Small collars fixed on a pump tube keep it from creeping while rollers drag on it. The tube is silicone, 3 mm outside. Heights are from the tube's axis.

- Each collar bears on the outer side of a holder's leg. The tube passes through an opening there, 4.4 mm wide and reaching 2.2 mm above the axis.
- The opening's floor, 5.45 mm below the axis, is two lips with a 2.6 mm gap between them. The tube goes in through that gap and must not drop out again when the holder is lifted off.
- Pull along the tube: about 6 N.
- The same collar serves on either side of the holder, either way round.
- The next tube runs 8.2 mm away.
- It stays on the tube through autoclaving at 121 °C, and meets water and ethanol.
- Needed: 12,000 a year.

Autoclaving with the tube, and bonding to it, both point to silicone, pressed in a closed mould.

The body is 7 mm wide and 7 mm long, which leaves 1.2 mm to the collar on the next tube. It overlaps the 4.4 mm opening by 1.3 mm a side over about 8 mm of height. The 6 N pull therefore presses with 6 / 21 = 0.3 MPa, which soft rubber bears. On the tube, 7 mm of bond gives π × 3 × 7 = 66 mm², or 0.09 MPa in shear.

Below the tube a tongue juts out 3.5 mm from both end faces, so the collar works either way round. The tongue is 4.3 mm wide and its underside is 5.4 mm below the axis. It lies on the two lips and bridges the 2.6 mm gap, so the tube stays in the lifted holder.

The 3.04 mm bore is straight and slips over the tube for bonding.

CAD program (build123d, mm):

```python
"""Tube stop. The tube's axis is Z, and Y points up."""

from build123d import *

FINE_DRAFT = 0.6
TUBE_D = 3
SEAT = 4.4
STOP_L, STOP_W, STOP_UNDER, STOP_TONGUE = 7, 7, 5.4, 14


def outline(*corners):
    """A polygon; a third number rounds that corner."""
    with BuildSketch() as shape:
        Polygon(*[c[:2] for c in corners], align=None)
        for x, y, *radius in corners:
            if radius:
                fillet(shape.vertices().sort_by_distance((x, y, 0))[0], radius[0])
    return shape.sketch


def mirrored(*corners):
    """The same, from its right half."""
    return outline(*corners, *[(-x, *rest) for x, *rest in reversed(corners)])


def drafted(shape, z0, z1, angle=FINE_DRAFT):
    """A flat shape, extruded from z0 to z1 and narrowing on the way."""
    with BuildPart() as prism:
        extrude(shape, abs(z1 - z0), dir=(0, 0, 1))
        draft([face for face in prism.faces() if abs(face.normal_at().Z) < 0.1], Plane.XY, angle)
        if z1 < z0:
            mirror(about=Plane.XY, mode=Mode.REPLACE)
    return Pos(0, 0, z0) * prism.part


with BuildPart() as stop:
    add(drafted(mirrored((STOP_W / 2, -STOP_UNDER - 0.5, 1), (STOP_W / 2, 2.5, 2)), 0, STOP_L / 2))
    tongue = outline((0, -STOP_UNDER), (STOP_TONGUE / 2, -STOP_UNDER), (STOP_TONGUE / 2, -2.8), (0, -2.4))
    extrude(Plane.ZY * tongue, SEAT / 2 - 0.05, both=True)
    mirror(about=Plane.XY)
    Hole(TUBE_D / 2 + 0.02)

result = stop.part
```
